Eight of these are turned by fingertips on the deck of a desktop audio unit, so 20,000 are needed a year. Heights count from the deck.

- Shaft: 6 mm across, end at 12 mm. A flat over its last 7 mm leaves 4.5 mm.
- Round the shaft stand a hexagon nut, 10 mm across flats, up to 1 mm high, and a 7 mm bush up to 2 mm high. The part must turn freely over both.
- The deck has a round recess, 17 mm across, about the shaft; the part may not rub in it.
- Turning torque is up to 20 mN m, over 300 degrees between stops.
- The setting must be readable from above, with the mark on the side away from the flat.
- It must come off for service.
- Total height at most 16 mm.

Bare fingers and a readable mark ask for a hard, clean surface: 6061 aluminium, turned from bar and anodised black. A lathe needs no mould.

The knob is 14 mm across, which leaves 1.5 mm to the recess's wall, and 14 mm high. At 20 mN m the fingertips push with 20 / 7 = 2.9 N.

A 12.2 mm counterbore, 3 mm deep, clears the nut's 11.5 mm corners and ends 1 mm above the bush. It leaves a 0.9 mm skirt. Above it, a 6.1 mm bore ends 12 mm up. The knob thus seats on the shaft's end with its rim level with the deck, and no gauge is needed to fit it.

An M3 cross hole at 8.5 mm meets the middle of the flat, for a set screw that can be undone. The index, a slot 2.5 x 1.2 mm and 0.5 mm deep, is milled in the top on the opposite side. The top's rim has a 0.5 mm chamfer for the fingers.

The model, in CadQuery:

```python
"""Knob."""

import cadquery as cq

ROOF = 3
KNOB_D, KNOB_H, KNOB_CHAMFER, KNOB_BREAK = 14, 14, 0.5, 0.2
KNOB_BORE, NUT_ROOM_D, NUT_ROOM_DEPTH = 6.1, 12.2, 3  # for a 6 mm shaft
INDEX_L, INDEX_W, INDEX_DEPTH, INDEX_R = 2.5, 1.2, 0.5, 5
SET_SCREW_Z = 8.5
SHAFT_L = 15
KNOB_BORE_DEPTH = SHAFT_L - ROOF  # pushed home on the shaft's end, the knob's rim is level with the deck and clear of its recess

set_screw = cq.Workplane("XZ", origin=(0, 0, SET_SCREW_Z)).circle(1.5).extrude(-KNOB_D)
index = (
    cq.Workplane("XY", origin=(0, -INDEX_R, KNOB_H))
    .slot2D(INDEX_L, INDEX_W, 90)
    .extrude(-INDEX_DEPTH)
)

knob = (
    cq.Workplane("XY")
    .circle(KNOB_D / 2)
    .extrude(KNOB_H)
    .faces(">Z")
    .edges()
    .chamfer(KNOB_CHAMFER)
    .faces("<Z")
    .edges()
    .chamfer(KNOB_BREAK)
    .faces("<Z")
    .workplane()
    .cboreHole(KNOB_BORE, NUT_ROOM_D, NUT_ROOM_DEPTH, depth=KNOB_BORE_DEPTH)
    .cut(set_screw)
    .cut(index)
)

result = knob
```
